Background: a round instrument is closed from behind by a plate, which also hangs it on a wall ring by a clockwise twist. Positions are from its centre; angles run anticlockwise from the right, seen from the front.

- In front, a skirt of 146.6 mm inside and 150.6 mm outside diameter bears on it. Round the plate, the case bore is 155.4 mm.
- Three 2.9 mm screws at radius 66, at 30, 150 and 280 degrees, pass through it. Beside each, a clip presses it forward at radius 73.5, with 80 N more than the screw pulls back.
- The wall ring has three hooks, 10 degrees wide, at 90, 225 and 330 degrees when locked. Posts lie at radius 57.5 to 60, hooks reach out to 64, with 1.2 mm for the plate. Twist 16 degrees; engage from 1 mm aside.
- Two sprung cones, 3 mm across at the plate's face, lock it at (49, 9.5) and (-49, -9.5).
- A hand pushes with 200 N; the ring's outer rim, radius 60, bears it.
- Condensation must drain at the foot. Salt air. 3,000 a year.

All the functions are holes and slots in a flat disc, so I laser cut it from 316 stainless, 1 mm thick, and passivate it for the salt air. Edges are brushed first, or they would shave the cones and hooks.

The disc is 150.6 mm across, like the skirt. The clips press right under the skirt and hardly bend it. A 200 N push, spread round the skirt and borne at radius 60, bends it with 0.43 N/mm × 14 mm, about 36 MPa on average and more beside the slots.

Each hook enters a window 13 degrees wide, from radius 56 to 65.5, which gives 1.5 mm to spare all round. The slot then narrows to radius 60.25, 0.25 mm clear of the posts. Their ends stand up to 125 degrees apart, so they centre the plate within 0.25 mm / cos 62.5° = 0.54 mm, and the hooks overlap it by at least 3.2 mm. The slot's end stops the twist.

One cone gets a round 3 mm hole, the other a slot with 1 mm of float each way along the radius, so they can't fight over spacing. A 3 mm drain sits just inside the skirt at the foot.

The part in CadQuery (millimetres):

```python
"""Back plate. Disc with three bayonet slots that narrow from wide entries, a hole and a slot for the pips, three screw holes and a drain.
Only the front is sealed: the case breathes and drains through this plate.
Heights run forward from the wall, so the plate's back lies at 5.5"""

from math import atan2, cos, degrees, radians, sin
import cadquery as cq

PLATE_Z, PLATE_T = 5.5, 1
DRAIN_D, DRAIN_Y = 3, -71.5
CLIPS = (30, 150, 280)  # uneven, so that the plate fits one way only
RING_R = 60
LUGS = (90, 225, 330)  # uneven, so that the case goes on one way only
LUG_ARC, ENTRY_ARC, TWIST = 10, 13, 16
POST = 2.5
HOOK = 4
ENTRY_PLAY = 1.5
SLOT_PLAY = 0.25
TRACK_R = 49
TONGUE_L = 25
PIP_D = 3
PIP_EDGE = 3
PIP_FLOAT = 1
DETENT = (TRACK_R, TONGUE_L / 2 - PIP_EDGE)
SKIRT_R = 75.3
BACK_SCREW_R = 66
BACK_HOLE = 3.2


def polar(r, angle):
    return r * cos(radians(angle)), r * sin(radians(angle))


def level(z):
    return cq.Workplane("XY", origin=(0, 0, z))


def sector(inner, outer, start, end):
    middle = (start + end) / 2
    return (
        level(PLATE_Z)
        .moveTo(*polar(inner, start))
        .lineTo(*polar(outer, start))
        .threePointArc(polar(outer, middle), polar(outer, end))
        .lineTo(*polar(inner, end))
        .threePointArc(polar(inner, middle), polar(inner, start))
        .close()
        .extrude(PLATE_T)
    )


BACK_SPOTS = [polar(BACK_SCREW_R, angle) for angle in CLIPS]

inner, outer = RING_R - POST - ENTRY_PLAY, RING_R + SLOT_PLAY
plate = level(PLATE_Z).circle(SKIRT_R).extrude(PLATE_T)
for angle in LUGS:
    start, end = angle - TWIST - ENTRY_ARC / 2, angle - TWIST + ENTRY_ARC / 2
    entry = sector(inner, RING_R + HOOK + ENTRY_PLAY, start, end).edges("|Z").fillet(ENTRY_PLAY)
    slot = sector(inner, outer, angle - TWIST, angle + LUG_ARC / 2)
    funnel = (
        level(PLATE_Z)
        .polyline([polar(RING_R - POST, end), polar(RING_R + ENTRY_PLAY, end), polar(outer, angle - LUG_ARC / 2)])
        .close()
        .extrude(PLATE_T)
    )
    plate = plate.cut(entry).cut(slot).cut(funnel)

opposite = (-DETENT[0], -DETENT[1])
holes = (
    level(PLATE_Z)
    .pushPoints([DETENT])
    .circle(PIP_D / 2)
    .extrude(PLATE_T)
    .pushPoints([opposite])
    .slot2D(2 * PIP_FLOAT + PIP_D, PIP_D, degrees(atan2(DETENT[1], DETENT[0])))
    .extrude(PLATE_T)
    .pushPoints(BACK_SPOTS)
    .circle(BACK_HOLE / 2)
    .extrude(PLATE_T)
    .pushPoints([(0, DRAIN_Y)])
    .circle(DRAIN_D / 2)
    .extrude(PLATE_T)
)

result = plate.cut(holes)
```
